A glass lifter's head turns by hand about an upright axis and is locked by a spring pin. This part is the fixed plate that the pin drops into.

From the slew axis: the bearing boss, 64 mm outside, passes through the plate. The 16 mm pin comes down at 72 mm radius. It must lock straight ahead and at 45, 65 and 90 degrees to either side; the straight-ahead position lies on the rearward centre line. Behind the axis, the wrist's cross web has its face at 123.3 mm, between two side plates 60 mm apart. The plate's underside rests on the edges of those side plates, which run level from 56 to 111 mm back; from there on they rise past it on both sides. The pin's guide ends 13.4 mm above that underside.

Worst case is a 400 kg pane hanging 344 mm off the axis with the axis level. Quantity is 150 a year.

The pin has to hold 3,924 N x 0.344 m = 1.35 kN m, which is 18.8 kN at 72 mm. In a 12.7 mm S355 plate that is 92 MPa on the side of the hole. The same thickness brings the top face to within 0.7 mm of the pin's guide, so the pin is sheared and hardly bent.

The outline is a disc of 90 mm radius, which leaves 10 mm outside the holes, with a 60 mm neck that runs back between the side plates to the web. The centre hole is 64.3 mm, to slip over the boss for welding.

The profile is laser-cut. The seven index holes are drilled only after welding, in a jig centred on the boss, because heat would shift them. At 16.27 mm they give the pin 0.27 mm of play, about 0.2 degrees of slew.

CAD program (CadQuery, mm):

```python
"""Index tongue."""

from math import cos, radians, sin
import cadquery as cq

T13 = 12.7
FORK = 30  # half the gap between the side plates
WELD_PLAY = 0.3
SLEW_Y = -236
SLEW_INDEX_R = 72
SLEW_INDEX = (-90, -65, -45, 0, 45, 65, 90)
SLEW_LOCK_HOLE = 16.27
WEB_Y = -100
SLEW_BOSS_D = 64


def polar(radius, angle):
    return radius * cos(radians(angle)), radius * sin(radians(angle))


tongue = (
    cq.Workplane("XY")
    .rect(2 * FORK, WEB_Y - T13 - SLEW_Y, centered=(True, False))
    .extrude(T13)
)

result = (
    cq.Workplane("XY")
    .circle(SLEW_INDEX_R + 18)
    .extrude(T13)
    .union(tongue)
    .faces(">Z")
    .workplane(origin=(0, 0, T13))
    .hole(SLEW_BOSS_D + WELD_PLAY)
    .pushPoints([polar(SLEW_INDEX_R, 90 + angle) for angle in SLEW_INDEX])
    .hole(SLEW_LOCK_HOLE)
)
```
